We need the lower cover of an outdoor servo. It closes the case and carries a fixed pivot in line with the output, on which a yoke cheek turns: 6 mm hole, 3 mm thick, at least 2 mm clear of the case, up to 102 N sideways.

Measure from the cover's outer face and the output axis. The aluminium case starts at 5.7 mm, runs from x = -10 to 30.5, is 20 mm wide and has an opening of 37.9 x 17.4 mm. A 0.85 mm seal lies in a step 0.65 mm deep in its edge and needs backing on the inside. The motor, 17 mm across at x = 20.45, has a can that ends at 3.2 mm; its tags come down to 1.9 mm. A circuit board spans x = -8.5 to 15 with its underside at 9.4 mm and must be held up. At x = -10 the lead's grommet has a 6.4 x 2.8 mm neck, flush with the joint, in a 1.3 mm wall, and inside the wall a flange 7.8 mm wide, 4.2 mm high and 0.8 mm thick. Four 2 mm screws at x = -7.6 and 28.1, y = ±7.6, have 3.5 mm heads with 0.5 mm O-rings. Yearly need: 50,000.

Pivot, board supports and seal backing all stand along one axis, so this is a single PA6-GF30 moulding, parted at the joint face and gated at the far end.

The pivot is 5.9 mm across and stands 3.3 mm beyond an 8 mm collar, which holds the cheek 2.3 mm off the case. With 102 N in the middle of the cheek's seat, the root sees 102 x 1.65 / 19.4 = 9 MPa. Its 2.6 mm hole is blind, so the 1.6 mm floor stays closed to water.

A 0.8 mm lip, left out for 8.2 mm beside the motor and at both ends, enters the case with 0.15 mm of play a side and backs most of the seal; two crush ribs take up the play across the width. The hollow is widened round the motor, whose lowest point clears the floor by 0.3 mm. The pads over the two far screw heads reach 0.4 mm under the edge of the motor's can. At 3.2 mm they would be level with it, and a motor 0.1 mm too long would keep the cover from closing. So all four pads end at 2.9 mm (`screw_pad_h`), which leaves 0.3 mm under the can. That is still 1.2 mm above the seats of the screw heads, which bear on bosses that run up to the joint. Four tapered posts hold the board at 9.4 mm.

The screw heads sink 1.7 mm, below the outer face. Above each is a 2.85 mm gland that squeezes the O-ring against the screw.

The model, in CadQuery:

```python
"""Bottom cover."""

import cadquery as cq

body_l, body_w, corner_r = 40.5, 20, 0.6
near_x = -10  # the cable end
far_x, centre_x = near_x + body_l, near_x + body_l / 2
tray_h = 5.7
wall, draft_angle = 1.3, 0.5
room_l, room_w = body_l - 2 * wall, body_w - 2 * wall
spigot_play, spigot_t, spigot_h = 0.15, 0.8, 0.8  # the play takes up the nylon's stray and swell; crush ribs do the locating
spigot_l, spigot_w = room_l - 2 * spigot_play, room_w - 2 * spigot_play
inner_l, inner_w = spigot_l - 2 * spigot_t, spigot_w - 2 * spigot_t
crush_r, crush_x = 0.4, -2
screw_in = 2.4
screw_spots = [(x, y) for x in (near_x + screw_in, far_x - screw_in) for y in (screw_in - body_w / 2, body_w / 2 - screw_in)]
room_r = screw_in - wall
screw_pass_d = 2.3
# Gears: module, teeth
motor_pinion, first_wheel = (0.3, 10), (0.3, 53)
third_pinion, output_wheel = (0.4, 13), (0.4, 42)


def centres(pinion, wheel):
    module, teeth = pinion
    return module * (teeth + wheel[1]) / 2


middle_x = centres(third_pinion, output_wheel)
motor_x = middle_x + centres(motor_pinion, first_wheel)
lead_in = 0.3
edge_r = 0.3
seal_depth = 0.65
pivot_d, pivot_l, pivot_collar_d, pivot_collar_l, pivot_hole_d = 5.9, 5.6, 8, 2.3, 2.6
head_sink_d, head_sink_h = 3.8, 1.7
dimple_x, dimple_d, dimple_h = 17, 2.4, 0.2
floor_t = 1.6
screw_gland_d = 2.85
screw_gland_h = 0.6
screw_pad_r, screw_pad_h, screw_boss_r = 2.7, 2.9, 2  # the far pads reach under the motor's can and clear it by 0.3
board_post, board_post_xs = 1.6, (-4.2, 13.6)
neck_w = 6.4
neck_t = 2.8
flange_w = 7.8
motor_d = 17
board_z = 9.4


def plan(length, width, radius):
    """A rounded rectangle about the middle of the case."""
    return cq.Sketch().push([(centre_x, 0)]).rect(length, width).reset().vertices().fillet(radius)


def corners(radius):
    """The four corners of the case, each rounded about its screw."""
    size = 10
    out = size / 2 - radius
    spots = [(x + (out if x > 0 else -out), y + (out if y > 0 else -out)) for x, y in screw_spots]
    return cq.Sketch().push(spots).rect(size, size).reset().vertices().fillet(radius)


def drafted(outline, start, end, angle=draft_angle):
    """An outline extruded from one height to another, narrowing by the mould's draft."""
    return cq.Workplane("XY", origin=(0, 0, start)).placeSketch(outline).extrude(end - start, taper=angle)


def grommet_notch():
    return cq.Workplane("XY", origin=(near_x, 0, tray_h - neck_t)).box(
        wall + 0.2, neck_w, neck_t, centered=(False, True, False)
    )


tray = drafted(plan(body_l, body_w, corner_r), tray_h, 0).faces("<Z").edges().fillet(edge_r)

# Rear pivot, in line with the output
pivot = (
    cq.Workplane("XZ")
    .polyline([(0, 0), (0, -pivot_l), (pivot_d / 2 - 0.03, -pivot_l), (pivot_d / 2, -pivot_collar_l),
               (pivot_collar_d / 2 - 0.03, -pivot_collar_l), (pivot_collar_d / 2, 0)])
    .close()
    .revolve(360, (0, 0, 0), (0, 1, 0))
    .edges("%CIRCLE")
    .filter(lambda e: e.Center().z < -1 and abs(e.radius() - pivot_d / 2) > 0.01)
    .fillet(edge_r)
)
tray = (
    tray.union(pivot)
    .cut(cq.Workplane(obj=cq.Solid.makeCone(pivot_hole_d / 2, pivot_hole_d / 2 - 0.05, pivot_l, cq.Vector(0, 0, -pivot_l))))
    .cut(cq.Workplane(obj=cq.Solid.makeCone(dimple_d / 2, dimple_d / 4, dimple_h, cq.Vector(dimple_x, 0, 0))))
)

# Hollow, widened for the motor and for the grommet's inner flange, with a pad over each screw head
motor_room = cq.Sketch().push([(motor_x, 0)]).circle(motor_d / 2 + 0.2)
flange_room = cq.Sketch().push([(near_x + 1.5 * wall, 0)]).rect(wall, flange_w + 0.4)
bosses = drafted(corners(screw_boss_r), tray_h, floor_t, -draft_angle)
pads = drafted(corners(screw_pad_r), tray_h, floor_t, -draft_angle).intersect(
    cq.Workplane("XY").box(3 * body_l, 3 * body_l, screw_pad_h, centered=(True, True, False))
)
hollow = (
    drafted(plan(inner_l, inner_w, room_r), tray_h, floor_t)
    .union(drafted(motor_room, tray_h, floor_t))
    .union(drafted(flange_room, tray_h, floor_t))
    .cut(pads)
    .cut(bosses)
)
tray = tray.cut(hollow).cut(grommet_notch())

# Lip that enters the middle case and closes the seal's groove, its two crush ribs, and four posts under the board
lip_h = spigot_h + seal_depth
lip_top = tray_h + lip_h
lip = (
    drafted(plan(spigot_l, spigot_w, room_r), tray_h, lip_top, 0)
    .cut(drafted(plan(inner_l, inner_w, room_r), tray_h, lip_top, 0))
    .cut(drafted(corners(screw_pass_d / 2), tray_h, lip_top, 0))
    .cut(cq.Workplane("XY", origin=(motor_x, 0, tray_h)).rect(flange_w + 0.4, body_w).extrude(lip_h))
    .cut(cq.Workplane("XY", origin=(0, 0, tray_h)).rect(2 * body_l, flange_w + 0.4).extrude(lip_h))
)
tray = (
    tray.union(lip)
    .faces(">Z")
    .edges()
    .filter(lambda e: e.Length() > spigot_t + 1)
    .chamfer(lead_in)
)
ribs = (
    cq.Workplane("XY", origin=(crush_x, 0, tray_h))
    .pushPoints([(0, y * (room_w / 2 - crush_r)) for y in (-1, 1)])
    .circle(crush_r)
    .extrude(lip_h - lead_in)
)
posts = (
    cq.Workplane("XY", origin=(0, 0, floor_t))
    .pushPoints([(x, y * (spigot_w - board_post) / 2) for x in board_post_xs for y in (-1, 1)])
    .rect(board_post, board_post)
    .extrude(board_z - floor_t, taper=draft_angle)
)
tray = tray.union(ribs).union(posts)

# Screw holes: counterbore, gland for the O-ring, clearance
screws = cq.Workplane("XY").pushPoints(screw_spots)
clearance = cq.Solid.makeCone(screw_pass_d / 2, screw_pass_d / 2 - 0.05, tray_h)
tray = (
    tray.cut(screws.circle(head_sink_d / 2).extrude(head_sink_h))
    .cut(screws.circle(screw_gland_d / 2).extrude(head_sink_h + screw_gland_h))
    .cut(screws.eachpoint(lambda loc: clearance.moved(loc)))
)

result = tray
```
